In each wheel strut of a self-levelling vehicle, a ball screw raises and lowers this part along a rail, and the wheel's spring pushes against it from below. Take the upright screw axis as datum. The rail block's face lies 57.5 mm behind it, with four M5 threads, 6 mm deep, 32 mm across and 36 mm along. The nut enters from above: body 28 mm, flange 48 x 10 mm, four M5 screws on a 38 mm circle. The spring, 57 mm outside, stands on the same axis. A damper rod with an M8 end comes up 52 mm ahead. The lift peaks at 4,500 N; at full bump 2,900 N of that arrives at the damper and the rest through the spring. Road spray can reach it. Twenty a year.

Nut and spring share one axis, so in ordinary running most of the load should pass straight through a shelf, while a back wall guides it on the rail block. At full bump only 1,600 of the 4,500 N takes that straight path; the damper's 2,900 N tips the shelf, and the wall has to hold it level. Twenty pieces a year do not pay for a casting pattern. I mill wall and shelf from one block of 6061-T6 and leave it bare, since this alloy withstands spray.

The shelf is 24 mm thick and 64 mm wide. Only the damper bends it. Across the nut's bore, with 21 mm left over the spring pocket, that gives 2,900 × 52 / 2,640 mm³ = 57 MPa. The pocket, 59 mm wide and 3 mm deep, centres the spring. Ahead of the nut the shelf narrows toward the damper's hole.

The back wall is 52 mm high. Its screw heads clear the shelf by 1.75 mm, so a thicker shelf would soon foul them. At 14.5 mm thick, it leaves an M5 x 20 screw 5.5 mm of thread in the block, just short of the bottom.

The part in FreeCAD (millimetres):

```python
"""Lift bracket."""

import math
import FreeCAD as App
import Part
from FreeCAD import Vector

Y = Vector(0, 1, 0)
Z = Vector(0, 0, 1)
SIDES = (1, -1)  # left, right
PITCH = {3: 0.5, 4: 0.7, 5: 0.8, 6: 1, 8: 1.25, 10: 1.5}
CLEAR = {3: 3.4, 4: 4.5, 5: 5.5, 6: 6.6, 8: 9, 10: 11}
LEAD_IN = 0.5
DAMPER_Y = 178
SCREW_Y = 230
COLUMN_Y = 316
RAIL_SEAT = 1.5
BLOCK_H = 30
BLOCK_HOLES = (32, 36)
RAIL_Y = COLUMN_Y + RAIL_SEAT
BLOCK_Y = RAIL_Y - BLOCK_H
ARM_W = 64
BRACKET_T, BRACKET_H, SHELF_T, SHELF_NOSE = 14.5, 52, 24, 14
SPRING_POCKET = (59, 3)
NUT_D = 28
NUT_PCD = 38


def core(d, depth):
    """The diameter and depth of the drill that goes before the tap."""
    return round(d - PITCH[d] + 0.01, 1), depth + 4 * PITCH[d]


def hole(at, along, d, depth, kind="through"):
    """The cutters of one hole, through or blind (tapped)."""
    cutters = [Part.makeCylinder(d / 2, depth, at, along)]
    if kind == "blind":
        core_d, core_depth = core(d, depth)
        cutters.append(Part.makeCylinder(core_d / 2, core_depth, at, along))
        cutters.append(Part.makeCone(core_d / 2, 0, 0.3 * core_d, at + along * core_depth, along))
    return cutters


def square(pcd):
    """Four places on a bolt circle, at 45 degrees."""
    return grid(pcd / math.sqrt(2), pcd / math.sqrt(2))


def grid(across, along):
    return [(u * across / 2, v * along / 2) for u in (-1, 1) for v in (-1, 1)]


def prism(corners, height):
    """A block centred on XY from corners (x, y, radius)."""
    points = [Vector(x, y, -height / 2) for x, y, radius in corners]
    solid = Part.Face(Part.makePolygon(points + points[:1])).extrude(Vector(0, 0, height))
    for x, y, radius in corners:
        edges = [e for e in solid.Edges if e.CenterOfMass.distanceToPoint(Vector(x, y, 0)) < 0.01]
        solid = solid.makeFillet(radius, edges)
    return solid


def box(x, y, z):
    """A block between two values of each coordinate."""
    return Part.makeBox(*(abs(b - a) for a, b in (x, y, z)), Vector(min(x), min(y), min(z)))


def down(places, z, d, depth, kind="through"):
    """Holes drilled down from the height z."""
    return [cutter for x, y in places for cutter in hole(Vector(x, y, z), Z * -1, d, depth, kind)]


def mouth(d, z, way):
    """The lead-in at the mouth of a bore about Z; way points into the metal."""
    return Part.makeCone(d / 2 + LEAD_IN, d / 2, LEAD_IN, Vector(0, 0, z), Z * way)


BRACKET_BACK = BLOCK_Y - SCREW_Y
BRACKET_PLAN = [(-ARM_W / 2, BRACKET_BACK, 1), (-ARM_W / 2, -22, 30), (-SHELF_NOSE + 2, DAMPER_Y - SCREW_Y - SHELF_NOSE, 10), (SHELF_NOSE - 2, DAMPER_Y - SCREW_Y - SHELF_NOSE, 10),
                (ARM_W / 2, -22, 30), (ARM_W / 2, BRACKET_BACK, 1)]
NUT_HOLES = down(square(NUT_PCD), SHELF_T / 2, 5, 12, "blind")
BRACKET_DAMPER_HOLE = down([(0, DAMPER_Y - SCREW_Y)], SHELF_T / 2, CLEAR[8], SHELF_T)
BRACKET_BLOCK_HOLES = [cutter for u, v in grid(*BLOCK_HOLES) for cutter in hole(Vector(u, BRACKET_BACK - BRACKET_T, v), Y, CLEAR[5], BRACKET_T)]

part = prism(BRACKET_PLAN, BRACKET_H)
for way in SIDES:
    part = part.cut(box((-ARM_W, ARM_W), (-100, BRACKET_BACK - BRACKET_T), (way * SHELF_T / 2, way * BRACKET_H)))
bore = hole(Vector(0, 0, -SHELF_T / 2), Z, NUT_D + 0.1, SHELF_T)
pocket = hole(Vector(0, 0, -SHELF_T / 2), Z, *SPRING_POCKET)
for cutter in bore + pocket + NUT_HOLES + BRACKET_DAMPER_HOLE + BRACKET_BLOCK_HOLES:
    part = part.cut(cutter)
part = part.cut(mouth(NUT_D + 0.1, SHELF_T / 2, -1))

result = part.removeSplitter()
Part.show(result)
```
